Each roller of a toy's omni wheels has a soft TPE tyre that needs a stiff core to turn on. Measured from the roller's middle, the tyre reaches 9 mm each way, and its barrel-shaped bore is 9.6 mm across in the middle and 6.8 mm at the ends. The core turns without grease in two ABS seats, 2.8 mm across, which begin 9.3 mm from the middle and end at closed faces at 11.15 mm. The seats must take the end thrust, so that the tyre touches nothing. In normal play a roller carries about 2 N; a fall can bring 120 N on its middle. With 32 in every toy, 3.2 million are made a year.

At this number the core must be small, quick to cool and ready as it leaves the mould. I choose PP, which slides dry on ABS.

A 2.6 mm spindle, 22 mm long, leaves 0.15 mm at each end, so its tips take the thrust. The barrel is not solid: six ribs, 0.7 mm thick at their ends, and a 0.9 mm disc in the middle fill out the tyre's bore. They stand 0.04 mm proud of it all round, and the barrel shape keeps the stretched tyre from creeping off. Parting at the disc keeps flash off the trunnions.

The trunnions are the weak spot. In the fall each takes 60 N about 1.15 mm from its root, and 69 N·mm / 1.73 mm³ = 40 MPa, above the usual yield of PP. That needs a drop test. Normal play gives under 1 MPa.

CAD program (FreeCAD, mm):

```python
"""Roller core."""

import math

import FreeCAD as App
import Part
from FreeCAD import Vector

RIB_DRAFT = 0.6
WHEEL_R = 24.5
ROLLER_AT, ROLLER_L = 18.5, 18
TYRE_T, TYRE_GRIP = (1.2, 0.9), 0.04  # at the middle and at the ends; it is stretched over its core
TRUNNION_D = 2.6
SPINDLE_L = 22
CORE_RIBS, CORE_RIB_T = 6, 0.7


def slope(angle):
    return math.tan(math.radians(angle))


def turned(*corners):
    """A solid of revolution about z through corners (radius, z)."""
    points = [Vector(x, 0, z) for x, z in corners]
    face = Part.Face(Part.makePolygon(points + points[:1]))
    return face.revolve(Vector(0, 0, 0), Vector(0, 0, 1), 360)


def pin(d, z0, z1):
    return Part.makeCylinder(d / 2, abs(z1 - z0), Vector(0, 0, min(z0, z1)))


def rib(x, y, tip, draft=RIB_DRAFT):
    """A rib that spans x and y (from, to) at its tips, up and down, thicker toward its root at z = 0."""
    more = tip * slope(draft)
    (x0, x1), (y0, y1) = sorted(x), sorted(y)
    corners = [(y0, -tip), (y1, -tip), (y1 + more, 0), (y1, tip), (y0, tip), (y0 - more, 0)]
    points = [Vector(x0, py, pz) for py, pz in corners]
    return Part.Face(Part.makePolygon(points + points[:1])).extrude(Vector(x1 - x0, 0, 0))


def about(size):
    return -size / 2, size / 2


ROLLER_END_R = math.sqrt(WHEEL_R**2 - (ROLLER_L / 2) ** 2) - ROLLER_AT


def barrel(middle, end, length):
    low, high = Vector(end, 0, -length / 2), Vector(end, 0, length / 2)
    arc = Part.Arc(low, Vector(middle, 0, 0), high).toShape()
    lines = Part.makePolygon([high, Vector(0, 0, length / 2), Vector(0, 0, -length / 2), low])
    face = Part.Face(Part.Wire([arc] + lines.Edges))
    return face.revolve(Vector(0, 0, 0), Vector(0, 0, 1), 360)


def roller_bore(more=0.0):
    return barrel(WHEEL_R - ROLLER_AT - TYRE_T[0] + more, ROLLER_END_R - TYRE_T[1] + more, ROLLER_L)


end, r = SPINDLE_L / 2, TRUNNION_D / 2
core = pin(2 * (WHEEL_R - ROLLER_AT), *about(CORE_RIB_T + 0.2))
ribs = []
for i in range(CORE_RIBS // 2):
    blade = rib(about(12), about(CORE_RIB_T), ROLLER_L / 2)
    ribs.append(blade.rotated(Vector(0, 0, 0), Vector(0, 0, 1), i * 360 / CORE_RIBS))
core = core.multiFuse(ribs).removeSplitter()
core = core.common(roller_bore(TYRE_GRIP))
spindle = turned((0, -end), (r - 0.4, -end), (r - 0.02, 0.4 - end), (r, -ROLLER_L / 2), (r + 0.1, 0), (r, ROLLER_L / 2), (r - 0.02, end - 0.4), (r - 0.4, end), (0, end))
core = core.fuse(spindle).removeSplitter()

result = core
Part.show(result)
```
